A robot's forearm rolls about its own length on this part, which turns in the elbow. Distances run rearward from the forearm's seating face.

- Forearm: recess 112 mm wide and 12 mm deep, eight M6 threads on 97 mm, a 5 mm pin at 48.5 mm radius. The elbow passes 3 mm behind the recess's mouth.
- Front seal, 85 mm bore: 16 to 26.
- Bearings: 80 mm bore at 27 to 37, 75 mm bore at 115 to 125. A loose sleeve fills the room between their inner rings; the nut clamps gear ring, inner rings and sleeve against a shoulder at 27.
- Gear ring, 72 mm bore, 8 mm key: 126 to 148. Nut M70 × 2: 148 to 158.
- Rear seal, 65 mm bore: 192 to 200.
- A cable liner, 56.7 mm outside, lies inside; its front collar is 62 × 3 mm.
- All but the forearm and the liner goes on from the rear.
- Peak load: 612 N m bending, 130 N m torque, ±190°.
- 200 a year.

Bearings, gear and seals go on from the rear, so the diameters only grow toward the forearm: 65, 70, 72, 75, 80 and 85 mm, then the flange. I turn them in C45 in one chucking, so both bearing seats run true to each other, and grind the seats and seal lands. The rear bearing seat is 0.01 mm over size and the front one 0.01 under, so that bearing slides.

The liner sets the 57 mm bore. The 75 mm section still has 27,600 mm³ against bending: 612,000/27,600 = 22 MPa.

The flange is 6 mm thick. With 6 mm screw heads behind it, it just fills the 12 mm recess, and nothing touches the elbow. Eight M6 at 9 kN hold 8 × 9 × 0.15 × 48.5 = 520 N m by friction.

The keyseat is 3 mm deep and leaves 4.5 mm of wall.

CAD program (CadQuery, mm):

```python
"""J4 spindle, on which the forearm rolls. Z runs forward along its axis; the forearm's seating face lies at z = 275, so a distance d rearward from it is z = 275 - d."""

import cadquery as cq

SLIP, WIDE_SLIP = 0.04, 0.15  # off a pilot that slips into a bored seat, or into a milled one
BEARING_PRESS = 0.01
CLEAR = {2.5: 2.9, 3: 3.4, 4: 4.5, 5: 5.5, 6: 6.6, 8: 9, 10: 11, 12: 13.5, 16: 18}


def stepped(start, outside, inside, edge=0.5):
    """The profile of a turned piece from (diameter, up to height) steps, with its outer edges broken."""
    def stairs(steps):
        return [(d / 2, z) for (d, to), since in zip(steps, [start] + [s[1] for s in steps]) for z in (since, to)]
    points = [cq.Vector(r, z) for r, z in stairs(outside) + stairs(inside)[::-1]]
    profile = []
    for a, b, c in zip(points[-1:] + points, points, points[1:] + points[:1]):
        u, v = a - b, c - b
        size = min(edge, 0.3 * u.Length, 0.3 * v.Length)
        if size > 0.1 and v.cross(u).z > 0:
            corner = [b + w.normalized() * size for w in (u, v)]
        else:
            corner = [b]
        profile += [(p.x, p.y) for p in corner]
    return profile


J4_FRONT = 260
SPINDLE_FLANGE, SPINDLE_SCREWS = 112, 97
SPINDLE_REAR, SPINDLE_FRONT, SPINDLE_BORE, SPINDLE_FLANGE_T = 73, J4_FRONT + 15, 57, 6
REAR_BEARING_X = 150
FRONT_BEARING_X = 238
THIN_BEARING_WIDE = 10
SPINDLE_THREAD = (70, 2, 112, 129)  # M70x2, from and to
LINER_COLLAR, LINER_COLLAR_T = 62, 3
SPINDLE = stepped(
    SPINDLE_REAR,
    [
        (65, SPINDLE_THREAD[2]),
        (70, 133),
        (72 - SLIP, REAR_BEARING_X - 1),
        (75 + BEARING_PRESS, FRONT_BEARING_X + 0.5),
        (80 - BEARING_PRESS, FRONT_BEARING_X + THIN_BEARING_WIDE),
        (85, SPINDLE_FRONT - SPINDLE_FLANGE_T),
        (SPINDLE_FLANGE - WIDE_SLIP, SPINDLE_FRONT),
    ],
    [(SPINDLE_BORE, SPINDLE_FRONT - LINER_COLLAR_T), (LINER_COLLAR + 0.5, SPINDLE_FRONT)],
    0.8,
)
SPINDLE_KEYSEAT = (
    cq.Workplane("YZ", origin=(33, 0, 139.5))
    .placeSketch(cq.Sketch().rect(8, 18).vertices().fillet(3.99))
    .extrude(3)
)

spindle = (
    cq.Workplane("XZ")
    .polyline(SPINDLE)
    .close()
    .revolve(360, (0, 0, 0), (0, 1, 0))
    .copyWorkplane(cq.Workplane("XY", origin=(0, 0, SPINDLE_FRONT)))
    .polarArray(SPINDLE_SCREWS / 2, 22.5, 360, 8)
    .hole(CLEAR[6], SPINDLE_FLANGE_T)
    .copyWorkplane(cq.Workplane("XY", origin=(0, 0, SPINDLE_FRONT)))
    .pushPoints([(0, 48.5)])
    .hole(5, SPINDLE_FLANGE_T)
    .cut(SPINDLE_KEYSEAT)
)

result = spindle
```
